This disc carries three free-swinging mower blades at 2,300 rpm in either direction, each of about 2.4 g on an M4 shoulder screw 85 mm from the axis, and owners change the blades several times a season. With the blades' underside as datum, it hangs below a hub flange 44 mm across, whose face lies 17 mm up round a 14 mm neck, with three M3 threads at 17 mm radius; a bearing housing that reaches 21.5 mm radius and 10.6 mm height sits beneath it, and the guard's roof is 23 mm up. The motor gives 0.3 Nm at most, the disc runs in wet grass, and 60,000 are needed a year.

At 241 rad/s a 2.4 g blade, with its centre about 93 mm out, pulls with 0.0024 x 0.093 x 241² = 13 N. Its screw, of about 2 g, adds 0.002 x 0.085 x 241² = 10 N, so each boss holds 23 N. The motor's 0.3 Nm puts 6 N on each hub screw. These loads are small enough for a moulding, and PA6-GF30 keeps the disc stiff and light, so it also stops quickly.

The shape follows from two levels. The hub's face is at 17 mm, but the blades need support just above their own plane. A flat rim therefore lies 1.2 mm up, and the disc rises in a cone to the hub, which leaves room for the bearing housing. The wall is 3 mm, and 3.2 mm in the cone, with rounded bends.

The rim ends at 95 mm radius, so the blades' cutting ends stand free. Threads in plastic would wear out with repeated blade changes, so M4 metal inserts, 8 mm long, are moulded into three bosses.

The model, in build123d:

```python
"""Main disc."""

import math
from build123d import *

DRAFT = 0.0175  # 1 degree, as a slope
WALL = 3
CORNER = 0.5
BIG_BOSS = 8.6
MAIN_PIVOT = 85
DISC_LOW, DISC_SEAT, DISC_SCREW_R = 1.2, 17, 17
HUB_NECK = 14


def polar(radius, degrees):
    return radius * math.cos(math.radians(degrees)), radius * math.sin(math.radians(degrees))


def turns(corners):
    """For each corner: its place, the ways into and out of it, and the angle between them."""
    spots = [Vector(p[0], p[1]) for p in corners]
    ways = [(b - a).normalized() for a, b in zip(spots, spots[1:] + spots[:1])]
    return [(spot, into, out, math.atan2(into.cross(out).Z, into.dot(out))) for spot, into, out in zip(spots, ways[-1:] + ways, ways)]


def grown(corners, grow):
    """The corners (x, y, radius) of an outline, moved outward by grow."""
    bends, moved = turns(corners), []
    hand = math.copysign(1, sum(bend for *_, bend in bends))
    for corner, (spot, into, out, bend) in zip(corners, bends):
        spot += (into + out).normalized().cross(Vector(0, 0, 1)) * (grow * hand / math.cos(bend / 2))
        if abs(bend) > 1e-4:
            moved.append((spot.X, spot.Y, max(corner[2] + grow * hand * math.copysign(1, bend), 0.3) if len(corner) > 2 and corner[2] else 0))
    return moved


def outline(corners, grow=0.0):
    """A sketch from corners (x, y) or (x, y, radius), moved outward by grow."""
    corners, marks, edges = grown(corners, grow), [], []
    for (*_, radius), (spot, into, out, bend) in zip(corners, turns(corners)):
        reach, inward = radius * math.tan(abs(bend) / 2), (out - into).normalized()
        marks.append((spot - into * reach, spot + inward * radius * (1 / math.cos(bend / 2) - 1), spot + out * reach) if radius else (spot,))
    for mark, following in zip(marks, marks[1:] + marks[:1]):
        edges += [Edge.make_three_point_arc(*mark)] if len(mark) > 1 else []
        edges.append(Edge.make_line(mark[-1], following[0]))
    return Face(Wire(edges))


def turned(*profile):
    """A half section (r, z) or (r, z, radius), revolved about z."""
    return Solid.revolve(Plane.XZ * outline(profile), 360, Axis.Z)


def peg(d, root, tip, slope=DRAFT):
    """A round boss or cored hole, d across at its root."""
    return turned((0, root), (d / 2, root), (d / 2 - slope * abs(tip - root), tip), (0, tip))


def inside_corners(part, *levels):
    """The edges where walls, ribs and bosses rise from the level faces at these heights."""
    floors = [face for face in part.faces().filter_by(Plane.XY) if any(abs(face.center().Z - z) < 0.001 for z in levels)]
    ups = {edge: floor.normal_at() for floor in floors for edge in floor.edges()}
    return [edge for wall in part.faces() for edge in wall.edges() if edge in ups and (wall.center() - edge @ 0.5).dot(ups[edge]) > 0.01 and abs(wall.normal_at(edge @ 0.5).Z) < 0.9]


def screw_boss(root, tip, d=BIG_BOSS):
    return peg(d + 2 * DRAFT * abs(root - tip), root, tip)


DISC_SCREWS = [polar(DISC_SCREW_R, a) for a in (60, 180, 300)]


def disc_form(pivot, depth):
    """A disc as a solid, depth above its underside: a flat rim for the blades, dished up to the hub."""
    inner, outer = DISC_SCREW_R + 6 + depth * 0.4, max(pivot - 22, DISC_SCREW_R + 13) + depth * 0.4
    return turned((0, -30), (150, -30), (150, DISC_LOW + depth), (outer, DISC_LOW + depth, (1 + CORNER) * WALL - depth), (inner, DISC_SEAT - WALL + depth, CORNER * WALL + depth), (0, DISC_SEAT - WALL + depth))


def pivots(radius):
    return [Rot(0, 0, a) * Pos(radius, 0) for a in (0, 120, 240)]


INSERT_D, INSERT_LONG = 5, 8  # M4, moulded in
pivot = MAIN_PIVOT

with BuildPart() as disc:
    add(disc_form(pivot, WALL))
    add(disc_form(pivot, 0), mode=Mode.SUBTRACT)
    add(peg(2 * pivot + 20, DISC_LOW, 30), mode=Mode.INTERSECT)
    add([p * screw_boss(DISC_LOW + 1, DISC_LOW + 12, 10) for p in pivots(pivot)])
    fillet(inside_corners(disc.part, DISC_LOW + WALL), CORNER * WALL)
    add([p * peg(INSERT_D, DISC_LOW, DISC_LOW + INSERT_LONG, 0) for p in pivots(pivot)], mode=Mode.SUBTRACT)
    with Locations((0, 0, DISC_SEAT)):
        Hole(HUB_NECK / 2 + 0.1, WALL)
        with Locations(*DISC_SCREWS):
            Hole(1.7, WALL)

result = disc.part
```
